Hydrogen at 0.6 bar and moist air at 0.15 bar enter or leave a fuel cell stack through its aluminium end plate, and neither may wet the metal. This piece leads one of each through. The datum is the stack's centre on the plate's inner face, z toward the cells. The plate is 10 mm thick, with 24.4 mm bores at (84, 60) for hydrogen and (84, -60) for air. The first cell lies at z = 1.5 and presses with 0.58 MPa; its manifolds are 6.5 x 68 mm, centred at (88.25, ±42). A current collector fills the same gap up to x = 69.7, and the plate ends at x = 99. A 7 mm rod sleeve at (92, 0) goes in from the side. Outside, a G1/8 valve and a G3/8 fitting screw in, each sealing with an O-ring under its hexagon. The parts warm by up to 50 K. Sixty are used a year.

Wet gas must touch only plastic, and the piece also fills a 1.5 mm gap under pressure, so it needs an exact thickness. Acetal takes up little water, mills cleanly and holds a thread. Sixty a year do not pay for a mould.

A flange 29 x 162 mm and 1.5 thick lies beside the collector and backs the cell's seals. It has an open notch of 7.2 mm for the rod sleeve. Two bosses of 23.6 mm pass the plate and stand 6 mm out of it, so the O-rings seal on acetal. Their threads are 10 mm deep. From the cell side, slots of 6.5 x 16 mm, 8 deep, meet the drilled holes and join them to the manifolds.

The bosses stand 120 mm apart and measure 143.6 mm over their outer sides. Acetal grows about 87 millionths per kelvin more than aluminium, so 50 K make 0.62 mm over that length. The bores leave 0.8 mm, so 0.18 mm stays free when warm. Bosses of 23.8 mm would have only 0.6 mm for 0.63 mm of growth, and bind by 0.03 mm.

The part in build123d (millimetres):

```python
"""Port block. Lies beside the lower collector and takes one gas and one air port through the end plate, so that neither metal is wetted. z = 0 lies on the plate."""

import math
from build123d import *

LEAD_IN = 0.5  # chamfer round the bosses' ends
CELL_W = 162
PORT_X = 84
PORT_Y = 60
MANIFOLD_X = 88.25
MANIFOLD = (6.5, 68)
PORT_BOSS = 23.6  # 0.8 of play in the plate's bores lets the acetal grow when it is warm
PORT_DROP = 6
PORT_TAP = 10
PORT_SLOT = 16
PORT_SLOT_DEPTH = 8
FLANGE_X = 70
END_L = 198
END_T = 10
END_ROD_X = 92
ROD_SLEEVE = (7, 4.2)
ROD_NOTCH = ROD_SLEEVE[0] + 0.2
END_RODS = [(-END_ROD_X, 0), (END_ROD_X, 0)]
G18, G38 = (9.73, 0.907), (16.66, 1.337)  # pipe threads G1/8 and G3/8: diameter, pitch
GAS_PORTS, AIR_PORTS = [(PORT_X, PORT_Y), (-PORT_X, -PORT_Y)], [(PORT_X, -PORT_Y), (-PORT_X, PORT_Y)]
INSULATOR_T = 0.5
COLLECTOR_T = 1
FLANGE_T = INSULATOR_T + COLLECTOR_T
UP = (Align.CENTER, Align.CENTER, Align.MIN)
DOWN = (Align.CENTER, Align.CENTER, Align.MAX)


def rod_notches(rods):
    """Open to the edge, so that the rods' sleeves go in from the side."""
    with BuildSketch() as sketch:
        for x, y in rods:
            angle = math.copysign(90, y) if y else 90 - math.copysign(90, x)
            with Locations(Pos(x, y) * Rot(0, 0, angle) * Pos(ROD_NOTCH / 2, 0)):
                SlotOverall(2 * ROD_NOTCH, ROD_NOTCH)
    return sketch.sketch


def flange_plan():
    with BuildSketch() as sketch:
        with Locations(((FLANGE_X + END_L / 2) / 2, 0)):
            RectangleRounded(END_L / 2 - FLANGE_X, CELL_W, 1)
        add(rod_notches(END_RODS), mode=Mode.SUBTRACT)
    return sketch.sketch


def port_slots():
    with BuildSketch() as sketch, Locations((MANIFOLD_X, -PORT_Y), (MANIFOLD_X, PORT_Y)):
        SlotOverall(PORT_SLOT, MANIFOLD[0], rotation=90)
    return sketch.sketch


low = -END_T - PORT_DROP
with BuildPart() as block:
    extrude(flange_plan(), FLANGE_T)
    with Locations(GAS_PORTS[0], AIR_PORTS[0]):
        Cylinder(PORT_BOSS / 2, -low, align=DOWN)
    chamfer(block.edges().group_by(Axis.Z)[0], LEAD_IN)
    for at, (d, pitch) in ((GAS_PORTS[0], G18), (AIR_PORTS[0], G38)):
        with Locations((*at, low)):
            Cylinder(d / 2, PORT_TAP, align=UP, mode=Mode.SUBTRACT)  # G1/8, G3/8
            Cylinder((d - pitch) / 2, PORT_TAP + 1.5 * pitch, align=UP, mode=Mode.SUBTRACT)
    extrude(Pos(0, 0, FLANGE_T) * port_slots(), PORT_SLOT_DEPTH, dir=(0, 0, -1), mode=Mode.SUBTRACT)

result = block.part
```
